Five cross pins carry the linkage that raises and lowers the robot's mop deck. I'd like them settled together, since we need 10,000 a year.

Every pin passes through 6.2 mm holes in two upright steel sheets. These are 2 mm thick, with their outer faces 80 mm each side of the centre line. Four of the pins also carry a pair of 2 mm links just inside those sheets.

Two of the pins also hold an end of the lifting actuator. Its eye is 10 mm wide with a bore of about 6 mm, or at the deck's end a slot 6.2 mm wide in which the pin can slide 7 mm, and is centred 58 mm to the right. It must not wander along the pin. The actuator gives 100 N, and 150 N if the deck jams.

The links swing a few degrees, slowly. The place is splashed with dirty water. Service staff must be able to draw a pin with hand tools. Up to 5 mm is free outside each sheet.

One pin for all five places means one part to stock, and nobody can fit the wrong one. It is 6 mm drawn stainless bar, 168 mm long, which leaves 4 mm outside each sheet. The ends are faced and chamfered.

Spring clips hold it, so it can be drawn with pliers. Grooves 0.8 mm wide and 5 mm across lie 0.2 mm outside the sheets. Two more lie 0.4 mm from each side of the actuator's eye. Three of the pins don't use that pair, but cutting them everywhere keeps the part common.

The worst section is the groove on the inner side of the eye. At 150 N it carries 2.6 N m: 2,620 / 12.3 mm³ = 213 MPa. That is under the yield of about 240 MPa of even soft 303, though not by much. At the normal 100 N it is 142 MPa.

The part in build123d (millimetres):

```python
"""Link pin, drawn along z: z = 0 is the robot's centre line, and +z is to its right."""

import math
from build123d import *

SHEET = 2
FRAME_IN = 78
FRAME_OUT = FRAME_IN + SHEET
PIN_D = 6
ACTUATOR_X = 58
TOP = Plane.XY
FRONT = Plane.XZ
CUT = Mode.SUBTRACT


def rect(u0, u1, v0, v1, r=0):
    return [(u0, v0, r), (u1, v0, r), (u1, v1, r), (u0, v1, r)]


def strokes(corners, grow=0):
    """Lines and arcs of an outline given by (u, v, corner radius), moved outward by grow."""
    points = [Vector(c[0], c[1]) for c in corners]
    hand = math.copysign(1, sum(a.cross(b).Z for a, b in zip(points, points[1:] + points[:1])))
    turns = []
    for k, p in enumerate(points):
        a, b = (p - points[k - 1]).normalized(), (points[(k + 1) % len(points)] - p).normalized()
        angle = math.atan2(a.cross(b).Z, a.dot(b))
        p = p + Vector(a.Y + b.Y, -a.X - b.X) * (hand * grow / (1 + a.dot(b)))
        r = max(corners[k][2] + grow * hand * math.copysign(1, angle), 0.4) if corners[k][2:] and corners[k][2] else 0
        reach = r * math.tan(abs(angle) / 2)
        turns.append((p - a * reach, p + (b - a).normalized() * (r / math.cos(angle / 2) - r), p + b * reach) if r else (p,))
    runs = []
    for turn, following in zip(turns, turns[1:] + turns[:1]):
        runs += [turn] * (len(turn) == 3) + [(turn[-1], following[0])] * ((turn[-1] - following[0]).length > 1e-4)
    return runs


def outline(corners, plane=TOP, offset=0, grow=0):
    lifted = [[plane.from_local_coords((p.X, p.Y, offset)) for p in run] for run in strokes(corners, grow)]
    return Wire([Edge.make_line(*run) if len(run) == 2 else Edge.make_three_point_arc(*run) for run in lifted])


def turned(profile, mode=Mode.ADD):
    """A profile of (radius, z, corner radius) turned about z."""
    revolve(Face(outline(profile, FRONT)), Axis.Z, mode=mode)


PIN_HALF = FRAME_OUT + 4
PIN_GROOVE = FRAME_OUT + 0.2
GROOVE_W = 0.8
END_GROOVES, EYE_GROOVES = (-PIN_GROOVE - GROOVE_W, PIN_GROOVE), (ACTUATOR_X - 5.4 - GROOVE_W, ACTUATOR_X + 5.4)  # outside the frames, and each side of the actuator's eye

with BuildPart() as pin:
    turned([(0, -PIN_HALF), (2.5, -PIN_HALF), (PIN_D / 2, 0.5 - PIN_HALF), (PIN_D / 2, PIN_HALF - 0.5), (2.5, PIN_HALF), (0, PIN_HALF)])
    for z in END_GROOVES + EYE_GROOVES:
        turned(rect(2.5, 4, z, z + GROOVE_W), CUT)  # for DIN 6799 clips

result = pin.part
```
